Over each outlet port of a vacuum pump lies a spring steel flap 0.2 mm thick, 11 mm wide and 28 mm long, held by an M4 screw with an 8 mm head. The part wanted here limits how far the flap opens. Counted from the screw, the port's centre is at 17 mm and the flap's tip at 22.5 mm; the flap should lift about 1 mm over the port, and its bending stress may not pass 300 MPa. Everything sits in an oil-filled well 11.4 mm wide and 5 mm deep, with round ends at -5.7 and 28.7 mm. A pulse of 1 bar can act over the 8 mm port. With two in a pump, the yearly need is 6,000.

A straight raised stop would let the flap fold sharply at the screw. A curve spreads the bend. For 300 MPa the radius must be at least 190,000 x 0.2 / (2 x 300) = 63 mm, so I take 65.

The strip stays flat for 5.5 mm, past the screw head's edge, then curves through 10° and runs out straight. That gives 1.0 mm of lift over the port.

It is 1.5 mm stainless 304, laser cut to the flap's own outline and bent, so the well keeps both from turning under one screw. The pulse is 5 N, 13 mm beyond the screw head. On a section 11 x 1.5 mm that makes 16 MPa, so the stop hardly moves. With the flap under it, the screw head ends 4.8 mm above the well's floor, still below the rim.

The part in OpenSCAD (millimetres):

```openscad
// Reed stop.

$fn = 96;

CLEAR_4 = 4.5;
VALVE_X = 15;
REED_SCREW = 32;
WELL_W = 11.4;
REED_W = WELL_W - 0.4;
REED_L = REED_SCREW - VALVE_X;
STOP_T = 1.5;
STOP_FLAT = 5.5;
REED_LIFT = 10;
STOP_R = 65;  // the reed rolls onto this curve at 300 MPa
STOP_ARC = REED_LIFT * PI / 180 * (STOP_R - STOP_T / 2);

BEND_STEPS = 24;
eps = 0.01;

module reed_outline() {
    difference() {
        hull() {
            circle(d = REED_W);
            translate([REED_L, 0]) circle(d = REED_W);
        }
        circle(d = CLEAR_4);
    }
}

// the part of the flat blank between two stations along x
module blank(from, to) {
    linear_extrude(STOP_T)
        intersection() {
            reed_outline();
            translate([from, -REED_W]) square([to - from, 2 * REED_W]);
        }
}

// point on the bend at radius r and angle a, moved on along the tangent
function bend_point(r, a, along = 0) =
    [r * sin(a) + along * cos(a), STOP_R - r * cos(a) + along * sin(a)];

// the curved length, lapping into the flat and the tip by eps
module bend() {
    inner = STOP_R - STOP_T;
    angles = [for (i = [0 : BEND_STEPS]) REED_LIFT * i / BEND_STEPS];
    translate([STOP_FLAT, 0, 0])
        rotate([90, 0, 0])
            linear_extrude(REED_W, center = true)
                polygon(concat(
                    [bend_point(STOP_R, 0, -eps)],
                    [for (a = angles) bend_point(STOP_R, a)],
                    [bend_point(STOP_R, REED_LIFT, eps),
                     bend_point(inner, REED_LIFT, eps)],
                    [for (i = [BEND_STEPS : -1 : 0]) bend_point(inner, angles[i])],
                    [bend_point(inner, 0, -eps)]
                ));
}

module tip() {
    translate([STOP_FLAT, 0, STOP_R])
        rotate([0, -REED_LIFT, 0])
            translate([-STOP_FLAT - STOP_ARC, 0, -STOP_R])
                blank(STOP_FLAT + STOP_ARC, REED_L + REED_W);
}

union() {
    blank(-REED_W, STOP_FLAT);
    bend();
    tip();
}
```
